The head of a manikin sits on a collar inside its crown, round a 20 mm stainless post that goes on up to the stand. Nothing yet stops the head from rising when a hood is pulled off, or when the sponge gasket at the neck pushes back. Design the stop above it.

With the crown's top as zero, the post is bare up to 70 mm, where the stand's hanger begins. Round the post the crown has a hard boss 32 mm across; the heated skin starts 0.3 mm outside it, and that joint should be covered.

Allow for an upward pull of 100 N. Technicians take the head off for service, with the post in place but free of the hanger. The part is in plain view, in damp air, and cloth passes over it. Six a year.

A clamped sleeve needs no hole or shoulder in the post, and it can be set down exactly on the crown whatever the gasket's squeeze. It is aluminium 6061 bar, faced and bored in the lathe and painted like the skin.

The outside is 35 mm, so the foot covers the 32 mm boss and the joint round it. The bore is 20.1 mm, which slides over the post by hand. That leaves a wall of 7.45 mm, thick enough for proper M5 threads. A 6 mm set screw then sinks about 1.5 mm below the surface, where cloth cannot catch it.

There are two of these screws on one side, at 20 and 38 mm height. The second keeps the sleeve square to the post and backs up the first against the 100 N pull. The length is 58 mm, which ends 12 mm under the hanger.

Cloth would catch on sharp outer rims and on sharp mouths of the two screw holes. Both rims therefore have a 0.5 mm chamfer, cut before the sleeve is painted. The holes are countersunk to 6.5 mm, which leaves about 0.5 mm even at their sides, where the round surface falls away. The foot is then 34 mm across and still covers the joint, which ends at 32.6 mm.

The part in FreeCAD (millimetres):

```python
"""Crown sleeve."""

import FreeCAD as App
import Part
from FreeCAD import Vector

CROWN_POST_D = 20


def turned(*profile):
    """A body of revolution about Z from (radius, z) corners."""
    points = [Vector(r, 0, z) for r, z in profile]
    face = Part.Face(Part.makePolygon(points + points[:1]))
    return face.revolve(Vector(0, 0, 0), Vector(0, 0, 1), 360)


def hole(at, along, d, depth, countersink):
    """A hole to cut; one that is tapped is drawn at the thread's major diameter."""
    r, rim = d / 2, countersink / 2
    mouth = [(rim + 1, -1), (r, rim - r)]  # the cone runs on outward, so that it cuts a round surface cleanly
    cutter = turned((0, -1), *mouth, (r, depth), (0, depth + 0.6 * r))
    cutter.Placement = App.Placement(Vector(*at), App.Rotation(Vector(0, 0, 1), Vector(*along)))
    return cutter


Y = (0, 1, 0)

SLEEVE_D = 35
SLEEVE_L = 58
SLEEVE_EDGE, SLEEVE_SINK_D = 0.5, 6.5  # for cloth: the chamfer of both outer rims, and the countersink of the screw holes
SLEEVE_PROFILE = [(CROWN_POST_D / 2 + 0.05, 0), (SLEEVE_D / 2 - SLEEVE_EDGE, 0), (SLEEVE_D / 2, SLEEVE_EDGE),
                  (SLEEVE_D / 2, SLEEVE_L - SLEEVE_EDGE), (SLEEVE_D / 2 - SLEEVE_EDGE, SLEEVE_L), (CROWN_POST_D / 2 + 0.05, SLEEVE_L)]
SLEEVE_SCREW_ZS = (20, 38)  # two set screws, on the -Y side
SLEEVE_HOLES = [hole((0, -SLEEVE_D / 2, z), Y, 5, 11, countersink=SLEEVE_SINK_D) for z in SLEEVE_SCREW_ZS]

result = turned(*SLEEVE_PROFILE).cut(SLEEVE_HOLES)
Part.show(result)
```
